Body of a robot joint: it holds the drive in line and carries the neighbouring link at right angles. Datum: the crossing of the drive's axis (z, towards the cap) and the link's axis (x).

- Gear stack: 110 mm diameter, seated at z = -32 by twelve M4 screws on a 102 mm circle. Its end ring has a 111.9 mm pilot, and its rim lies at z = -62.2.
- Stator: 85 mm, z = -18 to 8, bonded, inserted from the gear side.
- Rear plate: 82 mm spigot, seat at z = 23, 107 mm disc, eight M3 screws on a 98 mm circle.
- Cap: its rim slopes 15°, rising towards the link, and crosses the axis near z = 48; a 115 mm lip enters 2 mm and presses a foam gasket, 2 mm thick when fitted.
- Link: 110.92 mm spigot, seat at x = 62, ten M4 screws on a 100 mm circle. An arm's 116 mm rim lies at x = 70.25, clear of the housing's. A neighbouring joint's flange has 9 mm keyholes for the screw heads, and a 116 mm ring that slides on the housing's rim at x = 70.
- Locating screw: M3, in the link's spigot at x = 66, on the side towards the cap; its 5.5 mm head stands in a hole in the housing's rim.
- Four wires pass from the link to the space behind the rear plate, and three motor wires, 2.2 mm thick, from the stator on the -y side.
- 207 N m peak; IP54; 1,800 a year.

Two crossing hollow bodies would waste most of a solid block. At 1,800 a year a metal mould pays its way, so the housing is gravity die cast in A356. The bores, holes and sealing faces are then machined.

The barrel is 118 mm across and the branch 116 mm, with a 5 mm blend where they meet. Steps in the bore locate the drive: 110 mm for the gear, 85 mm for the stator, and 82 mm behind it, which stops the stator and centres the rear plate. Clear of the screw holes, the wall is 3 mm or more round the gear's seat, at least 2 mm round the end ring's pilot, and mostly 5 mm round the 108 mm electronics space.

Ribs 3 mm thick, between pockets with 2° of draft, support the link's seat without a heavy lump of metal. A 24 mm wide channel leads the wires past the motor; its floor at x = 46 leaves 3.5 mm of wall beside the stator.

The slanted rim has a 4 mm rebate: 2 mm for the cap's lip and 2 mm for the gasket.

The part in build123d (millimetres):

```python
"""Large housing."""

import math
from functools import cache
from build123d import *

LEAD = 0.4  # lead-in chamfer
PITCH = {2: 0.4, 2.5: 0.45, 3: 0.5, 4: 0.7, 6: 1}
HEAD = {2.5: 4.5, 3: 5.5, 4: 7}
RIM_SLANT = 15
COUPLING_ANGLES = [a for a in range(30, 360, 30) if a != 180]  # from the locating screw
SHORT_THREAD, GEAR_THREAD = 7, 8.5
PILOT = 3  # length of a spigot
RIB = 3
BOARD = 1.6
POST = 10  # spacer between drive board and cap
CAP_LIP = 2
GASKET_GAP = 2
REBATE_DEPTH = CAP_LIP + GASKET_GAP
RIM_FLARE = 8  # length over which the barrel widens to its rim
NOSE_BEAD = (0.4, 3.5)  # height and length of the ring round the output end
SEAL_LAND = 1.5  # clamped metal all round inside the keyholes
RING_STEP = 1.4
SPRING_ROOM = 1.5
ENCODER_RING = 3.5
ENCODER_GAP = 0.5
SETTING_ROOM = 1  # how far an encoder ring can be set each way
CARRIER_TOP = 2.5
TUBE_STOP = 1
BUS_WIRE = 1  # AWG 26, the thickest that a JST GH contact takes
HARNESS_SLEEVE = (4, 10.2, 5.6)  # length, width and height as tied


def spread(count, start=0):
    return [start + 360 * k / count for k in range(count)]


class Module:
    """Sizes of a joint module. Z runs along the barrel to the cap, X along the branch; the origin is where they cross."""

    def __init__(self, **sizes):
        self.__dict__.update(sizes)
        self.face = self.seat - self.offset
        self.mate_rim = self.branch - self.offset
        self.flange_back = self.face + self.flange
        self.ring_face = self.flange_back + self.spanner_gap
        self.ring_shoulder = self.ring_face + RING_STEP
        self.mouth_floor = self.gear_front + 0.5
        self.spline_face = self.gear_front - self.spline_length
        self.gear_back = self.gear_front + self.gear_length
        self.cam_front = self.spline_face + 0.5
        self.cam_back = self.cam_front + self.cam_width
        self.front_bearing_z = self.gear_back + 0.5
        self.rotor_front = self.front_bearing_z + self.front_bearing[2]
        self.core_back = self.core_front + self.core_length
        self.plate_top = self.rear_shoulder + self.rear_plate
        self.spring_z = self.plate_top - 2 - SPRING_ROOM
        self.rear_bearing_z = self.spring_z - self.rear_bearing[2]
        self.brake_top = self.plate_top + self.brake_length
        self.motor_ring_z = self.brake_top + ENCODER_GAP
        self.output_ring_z = self.motor_ring_z + ENCODER_RING + ENCODER_GAP
        self.shaft_step = self.motor_ring_z - SETTING_ROOM
        self.shaft_end = self.tube_step = self.output_ring_z - SETTING_ROOM
        self.tube_front = self.face + TUBE_STOP
        self.tube_seal_z = self.cam_back - PILOT - self.tube_seal
        self.tail_bearing_z = self.output_ring_z + ENCODER_RING + ENCODER_GAP
        self.tube_end = self.tail_bearing_z + self.tail_bearing[2]
        self.carrier_top = self.tail_bearing_z + CARRIER_TOP
        self.carrier_boss = self.tail_bearing[1] + 3.5
        self.ring_seat = self.flats - 0.5
        self.tail_d = self.rear_bearing[0] - 0.5
        self.board_z = self.plate_top + self.standoff
        self.post_top = self.board_z + BOARD + POST
        self.locator_z = self.face + (self.branch - self.seat) / 2
        self.locator_r = self.spigot / 2 - 0.8
        self.wire_bend = 3.4 * self.power_wire
        self.harness = 2 * (self.power_wire + BUS_WIRE) + 0.3
        self.snout_bore = self.harness + 0.3
        self.tie_x = -(self.carrier_boss + HARNESS_SLEEVE[0]) / 2
        self.branch_tie_x = self.wire_x - self.wire_bend - HARNESS_SLEEVE[0] / 2


LARGE = Module(
    name="Large", offset=140.5, d=116, barrel=118, blend=5, nose=-61.5, branch=70, rim=48, bead=0.8, top=82, rebate=115, cap_wall=3,
    swooshes=[[(-62, -60), (-35, -52), (-8, -41), (12, -38), (32, -45), (48, -58), (56, -67)],
              [(-62, -60), (-51, -52), (-32, -41), (-11, -38), (14, -45), (38, -58), (52, -67)]],
    post_circle=98, post_angles=spread(4, 45),
    # keyhole coupling
    seat=62, flange=9, spigot=111, spigot_play=0.08, coupling_circle=100, screw=4, coupling_screw=18, thread=9.3, twist=10, spanner_gap=5, locator=3,
    hexagon=2.8, washer=0.8, band_seat=114.2, band_bore=113, band_lip=(1, 0.5), channel=24, channel_floor=46, wire_x=49.5, pocket_depth=22,
    # size 25 hat-type strain wave gear
    gear=25, ratio=121, gear_d=110, gear_front=-58, gear_length=22, gear_circle=102, gear_angles=spread(12, 15), gear_screw=35,
    spline_d=85, spline_length=12, spline_circle=77, spline_angles=spread(16, 11.25), spline_screw=25, spline_spigot=67, roller_circle=90,
    cam_d=61, cam_width=10, cam_bore=29, cam_circle=37, cam_angles=spread(6), cam_screw=16, mouth=112, front_shoulder=-32, o_ring=90,
    # motor, shaft, brake and encoders
    stator_d=85, air_gap_d=53, core_front=-18, core_length=26, winding=7, rear_bore=82, chamber=108, rear_shoulder=23, rear_plate=5,
    plate_angles=spread(4, 25), front_bearing=(35, 47, 7), rear_bearing=(30, 42, 7), seal=(38, 48), shaft_head=44, shaft_bore=24, flats=27.5,
    brake_d=72, brake_length=19, brake_circle=65, brake_screw=35, output_ring=40, motor_ring=52, tail_bearing=(20, 27, 4),
    tube=(21, 18.1), tube_stock=21.3, tube_seal=4, disc_d=42, disc_circle=33, disc_screw=3,
    # drive board and wires
    standoff=35, board_d=107, board_hole=16, notch_x=43, port_angle=90, port_x=-38, branch_port_x=30, power_wire=2.6, phase_wire=2.2,
    lead_r=45, motor_r=43.3, motor_exit=270, motor_angle=180, motor_pitch=5, brake_exit=290, brake_angle=205, encoder_angle=152, release_angle=332,
    rated=140, peak=207, speed=150,
)


def polar(r, angle):
    return r * math.cos(math.radians(angle)), r * math.sin(math.radians(angle))


def circle_of(d, angles, z=0, down=False):
    """Places on a pitch circle at height z, facing up or down."""
    return [Location((*polar(d / 2, a), z), (180 * down, 0, 0)) for a in angles]


def steps(*rows):
    """Outline (r, z) through rows of (diameter, z) or (diameter, z, chamfer)."""
    corners = [Vector(row[0] / 2, row[1]) for row in rows]
    points = []
    for k, (row, corner) in enumerate(zip(rows, corners)):
        neighbours = corners[k - 1], corners[(k + 1) % len(rows)]
        points += [corner + (n - corner).normalized() * row[2] for n in neighbours] if len(row) > 2 else [corner]
    return [(p.X, p.Y) for p in points]


def section(outline):
    """Half section to revolve about Z."""
    with BuildSketch(Plane.XZ) as sketch:
        with BuildLine():
            Polyline(*outline, close=True)
        make_face()
    return sketch.sketch


def pilot_depth(d, thread):
    return thread + 1.6 * PITCH[d]


@cache
def tapped_hole(d, thread):
    """A blind thread going down from the origin, with the tap drill's run-out and point."""
    core, depth = d - PITCH[d], pilot_depth(d, thread)
    with BuildPart() as hole:
        revolve(section(steps((0, 0), (d, 0), (d, -thread), (core, -thread), (core, -depth), (0, -depth - 0.18 * core))), Axis.Z)
    return hole.part


def branch_plane(x):
    """Across the branch; its X points to the cap."""
    return Plane((x, 0, 0), x_dir=(0, 0, 1), z_dir=(1, 0, 0))


def rim_plane(m, lift=0):
    return Plane((0, 0, m.rim + lift)).rotated((0, -RIM_SLANT, 0))


def rim_outline(m, d, lift=0):
    """Where a cylinder of diameter d about the barrel's axis meets the slanted rim."""
    with BuildSketch(rim_plane(m, lift)) as sketch:
        Ellipse(d / 2 / math.cos(math.radians(RIM_SLANT)), d / 2, rotation=180)
    return sketch.sketch


def rebate_plane(m, depth):
    """Parallel to the rim and so far under it. The rebate stands square to the rim, and crosses the barrel's axis where the cap's lip ends."""
    return rim_plane(m, -CAP_LIP / math.cos(math.radians(RIM_SLANT))).offset(CAP_LIP - depth)


def rebate_axes(m, inset=0):
    return m.rebate / 2 / math.cos(math.radians(RIM_SLANT)) - inset, m.rebate / 2 - inset


def rebate_outline(m, depth, inset=0):
    with BuildSketch(rebate_plane(m, depth)) as sketch:
        Ellipse(*rebate_axes(m, inset), rotation=180)
    return sketch.sketch


def swoosh_relief(m):
    """The shallow wavy step round the output end, which stops at a bead."""
    height, length = NOSE_BEAD
    with BuildPart() as relief:
        for side, wave in zip((-1, 1), m.swooshes):
            with BuildSketch(Plane.XZ):
                with BuildLine():
                    Spline(*wave)
                    Polyline(wave[-1], (wave[-1][0], m.nose - 10), (wave[0][0], m.nose - 10), wave[0])
                make_face()
            extrude(amount=side * m.d)
        Cylinder(m.d / 2, 4 * m.d, rotation=(0, 0, 180), mode=Mode.SUBTRACT)
        with Locations((0, 0, m.nose + length)):
            Cylinder(m.d / 2 + height, m.d, rotation=(0, 0, 180), align=(Align.CENTER, Align.CENTER, Align.MAX), mode=Mode.SUBTRACT)
    return relief.part


@cache
def housing_skin(m, stock=0):
    """The T with its blend, swoosh and rim bead; stock lengthens its three ends."""
    with BuildPart() as skin:
        Cylinder(m.barrel / 2, 2 * m.d, rotation=(0, 0, 180))
        with BuildSketch(branch_plane(0)):
            Circle(m.d / 2)
        extrude(amount=m.branch + stock)
        fillet(skin.edges().filter_by(GeomType.BSPLINE), m.blend)
        split(bisect_by=Plane.XY.offset(m.nose - stock))
        add(swoosh_relief(m), mode=Mode.SUBTRACT)
        bead = m.barrel + 2 * m.bead
        loft([rim_outline(m, m.barrel - 1, -RIM_FLARE), rim_outline(m, bead, -2.5)], ruled=True)
        extrude(rim_outline(m, bead, -2.5), 8, dir=(0, 0, 1))
        split(bisect_by=rim_plane(m, stock), keep=Keep.BOTTOM)
    return skin.part


@cache
def branch_pockets(m, stock=2):
    """Pockets between the ribs of the branch's seat, and the wire channel that opens into the electronics chamber."""
    reach = (m.coupling_circle - keyhole_d(m)) / 2 - SEAL_LAND
    with BuildPart() as pockets:
        with BuildSketch(branch_plane(m.seat + stock)) as web:
            Circle(reach)
            with PolarLocations(0, 6, angular_range=180):
                Rectangle(m.d, RIB, mode=Mode.SUBTRACT)
            with Locations((reach / 2, 0)):
                SlotCenterToCenter(reach, m.channel + 2 * RIB, mode=Mode.SUBTRACT)
            Polygon((0, 0), polar(m.d, -30), polar(m.d, 30), align=None, mode=Mode.SUBTRACT)
            fillet(web.vertices(), 1)
        extrude(amount=-m.pocket_depth - stock, taper=2)
        Cylinder(m.d / 2, 2 * m.d, rotation=(0, 0, 180), mode=Mode.SUBTRACT)
        with BuildSketch(branch_plane(m.seat + stock)):
            with Locations(((reach - m.channel / 2) / 2, 0)):
                SlotCenterToCenter(reach - m.channel / 2, m.channel)
        extrude(amount=m.channel_floor - m.seat - stock, taper=2)
    return pockets.part


def spigot_bore(m):
    """The bore that takes an output flange or an arm's flange, going down from the origin."""
    with BuildPart() as bore:
        revolve(section(steps((0, 0), (m.spigot + 0.6, 0), (m.spigot, -0.3), (m.spigot, m.seat - m.branch), (0, m.seat - m.branch))), Axis.Z)
    return bore.part


def housing_bore(m):
    """Seats of gear ring, gear, stator and rear plate, and the electronics chamber"""
    return steps((0, m.nose), (m.mouth + 0.6, m.nose), (m.mouth, m.nose + 0.3), (m.mouth, m.mouth_floor), (m.gear_d, m.mouth_floor, 0.3),
                 (m.gear_d, m.front_shoulder), (m.stator_d, m.front_shoulder, LEAD), (m.stator_d, m.core_back), (m.rear_bore, m.core_back),
                 (m.rear_bore, m.rear_shoulder, LEAD), (m.chamber, m.rear_shoulder), (m.chamber, m.top), (0, m.top))


def lead_groove(m):
    """Way for the phase wires past the rear plate: radial length, width and corner radius, about lead_r - 3."""
    return 12, 2 * m.motor_pitch + 5, 4.2


def keyhole_d(m):
    return 2 * m.screw + 1


m = LARGE

with BuildPart() as housing:
    add(housing_skin(m))
    revolve(section(housing_bore(m)), Axis.Z, mode=Mode.SUBTRACT)
    extrude(rebate_outline(m, REBATE_DEPTH), REBATE_DEPTH - LEAD, mode=Mode.SUBTRACT)
    loft([rebate_outline(m, LEAD), rebate_outline(m, -LEAD, -2 * LEAD)], ruled=True, mode=Mode.SUBTRACT)
    with Locations(branch_plane(m.branch)):
        add(spigot_bore(m), mode=Mode.SUBTRACT)
    add(branch_pockets(m), mode=Mode.SUBTRACT)
    with Locations(branch_plane(m.seat)), Locations(*circle_of(m.coupling_circle, COUPLING_ANGLES)):
        add(tapped_hole(m.screw, m.thread), mode=Mode.SUBTRACT)
    with Locations((m.offset + m.locator_z, 0, m.d / 2)):
        Cylinder(HEAD[m.locator] / 2 + 0.05, 7, mode=Mode.SUBTRACT)
    with Locations(*circle_of(m.gear_circle, m.gear_angles, m.front_shoulder, down=True)):
        add(tapped_hole(m.screw, GEAR_THREAD), mode=Mode.SUBTRACT)
    with Locations(*circle_of(m.post_circle, m.post_angles + m.plate_angles, m.rear_shoulder)):
        add(tapped_hole(3, SHORT_THREAD), mode=Mode.SUBTRACT)
    with BuildSketch(Plane.XY.offset(m.core_back + 1)):
        with PolarLocations(m.lead_r - 3, 1, m.motor_exit):
            RectangleRounded(*lead_groove(m))
    extrude(amount=m.rear_shoulder - m.core_back, mode=Mode.SUBTRACT)

result = housing.part
```
